This part centres a size 8 strain wave reducer over a hub's bearings. Datum: hub axis; z = 0 on the upper bearing's outer ring, which the part must clamp.

- Beam: bore 42 up to z 16.3, then a recess 57.4 wide to z 21.5; four M2.5 threads on 50, at 65° and every 90°.
- Turning below: locknut 37.5 across to z 4.4; shaft end 30 across to z 5.
- Circular spline: 30 x 4, underside at z 11, six M2 on 25.5. Its 20.2 mm cup hangs through the middle.
- Motor disc: 39 across, underside at z 17.5, four M2 on 34, at 15° and every 90°.
- Cover: bore 44, from z 21.5; three radial M2 at z 24.5, at 45°, 135° and 270°.
- Sensor: 4 mm, upright, at radius 27.6, 20°.
- Torque: 1.4 N m peak. Spline true to the bearing bore within 0.01 mm.
- 120 yearly.

Running true matters most, so this is a turned piece in 6061. The spigot, the 30 mm spline seat and the 39 mm motor seat are cut in one chucking. The spigot is 41.99 mm in the 42 mm bore.

The flange is 57 mm across and 5 thick. Its underside lies at z 16.5, 0.2 mm above the recess, so the four M2.5 screws press the spigot onto the bearing ring and not the flange onto the beam. Their heads are sunk.

Below, a 39 mm hollow, 6 mm deep, clears locknut and shaft end and leaves a rim that touches only the outer ring. Above it a 5 mm floor carries the spline. Its six M2 screws share 1.4 / 0.01275 = 110 N, 18 N each. A 22 mm hole passes the cup with 0.9 mm all round.

A rim 6 mm high locates the cover and takes its radial screws. A 6.4 mm cut at the flange's edge passes the sensor.

The part in CadQuery (millimetres):

```python
"""Reducer seat."""

import math
import cadquery as cq

PILOT_FIT = 0.01  # what a pilot that centres the strain wave set is under its bore, in diameter; these are finished to the gauge
LEAD_IN = 0.5
HUB_BEARING = 30, 42, 7  # 6806
HUB_LIP_D = 39
HUB_LIP_H = 2.5
HUB_SPACER_H = 5
SPINDLE_BORE = 22
INDEX_R = 27.6
INDEX_ANGLE = 20
INDEX_ROOM = 6.4
SPLINE_Z = 32.5
SPLINE_D = 30
SPLINE_PCD = 25.5
SEAT_FLANGE_D, SEAT_FLANGE_H, SEAT_FLOOR, SEAT_RIM_H = 57, 5, 5, 6
MOTOR_PLATE_Z, MOTOR_PLATE_D, MOTOR_PLATE_T = 39, 39, 3
HUB_CAP_D = 48
HUB_CAP_WALL = 2
BEAM_H = 43


def polar(r, angle):
    return r * math.cos(math.radians(angle)), r * math.sin(math.radians(angle))


UPPER_BEARING_Z = HUB_LIP_H + HUB_BEARING[2] + HUB_SPACER_H
HUB_STACK = UPPER_BEARING_Z + HUB_BEARING[2]
HUB_CAP_BORE = HUB_CAP_D - 2 * HUB_CAP_WALL
M2_PITCH, M2_CORE = 0.4, 1.6
M2_5_CLEAR, M2_5_COUNTERBORE = 2.9, 4.9


def shaft_end(d, z, way):
    """A chamfered end at height z, in the order that rises; way is 1 at the top."""
    return [(d / 2, z - way * LEAD_IN), (d / 2 - LEAD_IN, z)][::way]


def level(z):
    return cq.Workplane("XY", origin=(0, 0, z))


SEAT_TOP = BEAM_H - HUB_STACK
SPLINE_SEAT = SPLINE_Z - HUB_STACK
MOTOR_PLATE_SEAT = MOTOR_PLATE_Z - HUB_STACK
SEAT_PROFILE = [
    (HUB_LIP_D / 2, 0),
    *shaft_end(HUB_BEARING[1] - PILOT_FIT, 0, -1),
    ((HUB_BEARING[1] - PILOT_FIT) / 2, SEAT_TOP - SEAT_FLANGE_H),
    (SEAT_FLANGE_D / 2, SEAT_TOP - SEAT_FLANGE_H),
    (SEAT_FLANGE_D / 2, SEAT_TOP),
    (HUB_CAP_BORE / 2 - 0.05, SEAT_TOP),
    *shaft_end(HUB_CAP_BORE - 0.1, SEAT_TOP + SEAT_RIM_H, 1),
    (MOTOR_PLATE_D / 2 + LEAD_IN, SEAT_TOP + SEAT_RIM_H),
    (MOTOR_PLATE_D / 2, SEAT_TOP + SEAT_RIM_H - LEAD_IN),
    (MOTOR_PLATE_D / 2, MOTOR_PLATE_SEAT),
    (SPLINE_D / 2 + 0.3, MOTOR_PLATE_SEAT),
    (SPLINE_D / 2, MOTOR_PLATE_SEAT - 0.3),
    (SPLINE_D / 2, SPLINE_SEAT),
    (SPINDLE_BORE / 2, SPLINE_SEAT),
    (SPINDLE_BORE / 2, SPLINE_SEAT - SEAT_FLOOR),
    (HUB_LIP_D / 2, SPLINE_SEAT - SEAT_FLOOR),
]

seat = cq.Workplane("XZ").polyline(SEAT_PROFILE).close().revolve(360, (0, 0, 0), (0, 1, 0))

# index notch and seat screws, through the flange
seat = (
    seat.copyWorkplane(level(SEAT_TOP))
    .pushPoints([polar(INDEX_R, INDEX_ANGLE)])
    .hole(INDEX_ROOM)
    .copyWorkplane(level(SEAT_TOP))
    .polarArray(50 / 2, INDEX_ANGLE + 45, 360, 4)
    .cboreHole(M2_5_CLEAR, M2_5_COUNTERBORE, 2.7)
)

# spline screws, tapped through the floor
seat = seat.copyWorkplane(level(SPLINE_SEAT)).polarArray(SPLINE_PCD / 2, 0, 360, 6).hole(2)

# motor plate screws, blind, with the tap drill's run-out
MOTOR_PLATE_GRIP = 8 - MOTOR_PLATE_T
seat = (
    seat.copyWorkplane(level(MOTOR_PLATE_SEAT))
    .polarArray(34 / 2, 15, 360, 4)
    .cboreHole(M2_CORE, 2, MOTOR_PLATE_GRIP + 2 * M2_PITCH, MOTOR_PLATE_GRIP + 4 * M2_PITCH)
)

# hub cap screws, tapped through the rim from the side
for a in (-90, 45, 135):
    side = cq.Plane(
        origin=(*polar(HUB_CAP_D / 2, a), SEAT_TOP + SEAT_RIM_H / 2),
        xDir=(0, 0, 1),
        normal=(*polar(1, a), 0),
    )
    seat = seat.cut(cq.Workplane(side).circle(2 / 2).extrude(-(5 + 1)))

result = seat
```
